A heavy truck stands on hinged legs when it works, and this piece holds the pivots of a left and a right leg together beneath it. It lies flat against a steel frame and takes two 80 mm pins, 860 mm to each side of the truck's middle and 470 mm above the floor; on the side where the pins' heads lie, a 10 mm dowel must sit in it 50 mm outboard of each pin's axis, to stop the pin from turning. At the greatest foot load the legs pull the pins apart with 370 kN on this piece. The truck needs 300 mm of ground clearance, a propeller shaft passes 630 mm up, road spray reaches everything, and eight are needed a year.

The load is a straight pull between two pins, so a flat bar with round ends does the job. It is laser-cut from 19 mm S355 plate and painted.

The bar is 180 mm wide. Beside a pin hole (180 − 81) × 19.05 = 1,886 mm² remains, and 370 kN makes 196 MPa there, a little over half of yield. Between the holes the full width sees 108 MPa.

The holes are 81 mm, 1 mm over the pins, so that they can stay as cut and still line up with the frame. Only the two dowel holes are reamed. They lie beyond the pins toward the ends, clear of the net section, though the pins bear toward them across 4.5 mm of steel. The lower edge is 380 mm above the floor and the upper edge 560 mm, clear of ground and shaft.

CAD program (CadQuery, mm):

```python
"""Frame tie, about the point midway between its two pins, 470 above the floor: x across the truck, y up, z through the plate."""

import cadquery as cq

T19 = 19.05
LUG_PLAY = 1
DOWEL_FIT = 0.02
SIDES = (1, -1)
LEG_PIVOT = (860, 470)
LINK_PIN = 80
PIN_RIM = 12
KEEPER = (10, 30)


def keeper_at(pin):
    """From a pin's axis to the dowel that keeps it from turning."""
    return pin / 2 + PIN_RIM - 2


result = (
    cq.Workplane("XY")
    .slot2D(2 * (LEG_PIVOT[0] + 90), 2 * 90)
    .pushPoints([(side * LEG_PIVOT[0], 0) for side in SIDES])
    .circle((LINK_PIN + LUG_PLAY) / 2)
    .pushPoints([(side * (LEG_PIVOT[0] + keeper_at(LINK_PIN)), 0) for side in SIDES])
    .circle((KEEPER[0] - DOWEL_FIT) / 2)
    .extrude(T19 / 2, both=True)
)
```
